The mower's nose rolls on swivelling wheels, and this arm holds the right one. Datum: the swivel axis and the lawn, x forward, y toward the mower's middle.

The wheel is 80 mm in diameter and 28 mm wide. Its centre is at x = -17, y = 0, z = 40, and its outer face is closed, so hold it from the inner side only. Its axle ends in a 12 mm spacer face at y = 15, then an M6 thread up to y = 27 for a nut 7 mm long.

An 8 mm steel stem is pressed in on the swivel axis and runs on upward. Its collar, 11 mm wide and 1.5 mm thick, lies level with the arm's top. The arm's top, at z = 96, bears on a plain bush and carries a ring magnet, 27 mm outside and 18 mm inside.

Knocks reach 150 N upward, in wet grass. 40,000 a year.

Holding the wheel from one side makes the leg bend, so I want a tough, stiff plastic: PA6 with 30% glass, moulded with its ribs.

The leg is 25 mm wide and 3.8 mm thick at the axle. Without its ribs, and across the axle's hole, 150 N × 17 mm / 45 mm³ gives 57 MPa, which this material stands even when damp. Two ribs on its back deepen toward the crown, and leave 18 mm between them for the nut.

Only 16 mm lie between the tyre's top and the bush. A solid crown would sink and warp, so it is an open box: a 3 mm plate with a skirt, and ribs from the stem's boss to skirt and leg. It stays about 2 mm above the tyre.

The boss is 15.4 mm wide with a 7.9 mm bore for the press fit, and a counterbore takes the collar. A low ring centres the magnet. The mould opens upward, with a pin for the 6.2 mm axle hole.

The model, in CadQuery:

```python
"""Right caster arm."""

import math
import cadquery as cq

WALL = 3
DRAFT = 1
CASTER_R = 40
TRAIL = 17
CROWN_Z = (82, 96)
STEM_D = 8
STEM_COLLAR = (11, 1.5)
DROP_MAGNET = (18, 27, 6)
ARM_Y = 15


def lean(height, degrees=DRAFT):
    return abs(height) * math.tan(math.radians(degrees))


def peg(d, root, tip, draft=DRAFT):
    """A boss of diameter d at its root, which narrows toward its tip."""
    profile = [(0, root), (d / 2, root), (d / 2 - lean(tip - root, draft), tip), (0, tip)]
    return cq.Workplane("XZ").polyline(profile).close().revolve(360, (0, 0), (0, 1))


def oblong(x0, x1, y0, y1, r, z=0):
    sketch = cq.Sketch().rect(x1 - x0, y1 - y0)
    if r:
        sketch = sketch.vertices().fillet(r).reset()
    return sketch.moved(cq.Location(((x0 + x1) / 2, (y0 + y1) / 2, z)))


def pad(x0, x1, y0, y1, r, root, tip, draft=DRAFT):
    """A block with round corners, of the given plan at its root, which narrows toward its tip."""
    s = lean(tip - root, draft)
    return cq.Workplane("XY").placeSketch(
        oblong(x0, x1, y0, y1, r, root),
        oblong(x0 + s, x1 - s, y0 + s, y1 - s, r and max(r - s, 0.3), tip),
    ).loft(ruled=True)


def grown(plan, by):
    return plan[0] - by, plan[1] + by, plan[2] - by, plan[3] + by


def rib(a, b, thickness, root, tip, draft=0.5):
    """A drafted wall from a to b in plan."""
    angle = math.degrees(math.atan2(b[1] - a[1], b[0] - a[0]))
    return (
        pad(0, math.dist(a, b), -thickness / 2, thickness / 2, 0, root, tip, draft)
        .rotate((0, 0, 0), (0, 0, 1), angle)
        .translate((a[0], a[1], 0))
    )


def make_right_caster_arm():
    """Its crown is a box, ribbed from the stem's boss to the leg and the skirt."""
    low, top = CROWN_Z
    plate, foot, crown = top - WALL, CASTER_R - 10, (-TRAIL - 15, 16, -16, ARM_Y + 13)

    skirt = pad(*crown, 6, plate, low + 0.5, 0.6).cut(pad(*grown(crown, -WALL), 3, plate, low, -0.6))
    arm = pad(*crown, 6, plate, top).union(skirt)
    arm = arm.union(peg(15.4, plate + 1, low))
    arm = arm.union(pad(-TRAIL - 13, -TRAIL + 13, ARM_Y - 0.45, ARM_Y + 4.3, 0, plate + 1, foot, 0.5))

    for x in (-TRAIL - 11.2, -TRAIL + 11.2):
        sections = [
            oblong(x - 2.1 + s, x + 2.1 - s, ARM_Y + 2, ARM_Y + reach, 0, z)
            for z, s, reach in ((plate + 1, 0, 12), (foot + 4, 0.55, 6))
        ]
        arm = arm.union(cq.Workplane("XY").placeSketch(*sections).loft(ruled=True))

    for to in (
        (-6, ARM_Y + 1),
        (-TRAIL - 9, ARM_Y + 1),
        (crown[0] + 1, -4),
        (crown[1] - 1, 0),
        (0, crown[2] + 1),
    ):
        arm = arm.union(rib((0, 0), to, 2.8, plate + 1, low + 0.3))
    arm = arm.union(rib((crown[0] + 1, ARM_Y + 1.9), (crown[1] - 1, ARM_Y + 1.9), 3.2, plate + 1, low + 0.7))

    hoop = (
        cq.Workplane("XY", origin=(0, 0, top))
        .circle(DROP_MAGNET[1] / 2 + 1.7)
        .circle(DROP_MAGNET[1] / 2 + 0.05)
        .extrude(1.5)
    )
    arm = arm.union(hoop)

    arm = arm.copyWorkplane(cq.Workplane("XY", origin=(0, 0, top))).cboreHole(
        STEM_D - 0.1, STEM_COLLAR[0] + 0.3, STEM_COLLAR[1], top - low
    )
    axle = cq.Workplane("XZ", origin=(-TRAIL, ARM_Y - 3, CASTER_R)).circle(3.1).extrude(-12)
    return arm.cut(axle)


result = make_right_caster_arm()
```
